Twelve of these iron poles, 30° apart, carry the flux of a servo motor between rotor and yoke, so 240,000 are needed a year. Radii are from the motor's axis. The finished stator bore is Ø63, with a field of about 0.9 T that alternates at 200 Hz. The yoke, 68 mm long, offers a flat at 44.7 mm with a dovetail groove 6 mm wide at its mouth, 7.5 mm at its floor and 2.5 mm deep, entered endways and bonded. A wound bobbin slides on from the outer end; its window is 8.8 mm wide there and 8.58 mm at the inner end, and it must be stopped at 33 mm. Torque puts up to about 65 N sideways on the pole's face.

Flux at 200 Hz would heat solid iron, so the tooth is a stack of 0.35 mm electrical steel sheets, stamped and interlocked in the die to 68 mm. The body is 8.5 mm wide, which passes the bobbin's narrow end. A tip about 14 mm wide at 0.9 T puts some 1.5 T in it.

The tip spreads to 12° either side of the centre line. It gathers the field, stops the bobbin at 33 mm and leaves 3.3 mm between neighbouring tips. At the outer end the full-width shoulders butt on the yoke's flat, so the flux doesn't have to squeeze through the dovetail's neck. The dovetail is 0.06 mm narrower than its groove, room for a film of epoxy. The side load bends the neck by only about 2 MPa.

CAD program (build123d, mm):

```python
"""Stator tooth."""

from math import radians, tan
from build123d import *

STACK_L = 68
STATOR_R, TIP_X, TIP_ANGLE, YOKE_X, TOOTH_W = 31.5, 33, 12, 44.7, 8.5
DOVETAIL_NECK, DOVETAIL_W, DOVETAIL_H, DOVETAIL_PLAY = 6, 7.5, 2.5, 0.06


def slope(depth, angle):
    return depth * tan(radians(angle))


def outline(points):
    """A polygon through (u, v); a third number rounds that corner."""
    with BuildSketch() as sketch:
        Polygon(*[p[:2] for p in points], align=None)
        for u, v, radius in (p for p in points if len(p) == 3):
            fillet(sketch.vertices().sort_by_distance((u, v, 0))[0], radius)
    return sketch.sketch


def tooth_root(play):
    neck, wide = (DOVETAIL_NECK - play) / 2, (DOVETAIL_W - play) / 2
    return [(YOKE_X, -neck), (YOKE_X + DOVETAIL_H, -wide), (YOKE_X + DOVETAIL_H, wide), (YOKE_X, neck)]


flank = [(0, 0), (TIP_X, -slope(TIP_X, TIP_ANGLE)), (TIP_X, -TOOTH_W / 2), (YOKE_X, -TOOTH_W / 2)]
with BuildPart() as tooth:
    with BuildSketch():
        add(outline([*flank, *tooth_root(DOVETAIL_PLAY), *[(x, -y) for x, y in flank[:0:-1]]]))
        Circle(STATOR_R, mode=Mode.SUBTRACT)
    extrude(amount=STACK_L / 2, both=True)

result = tooth.part
```
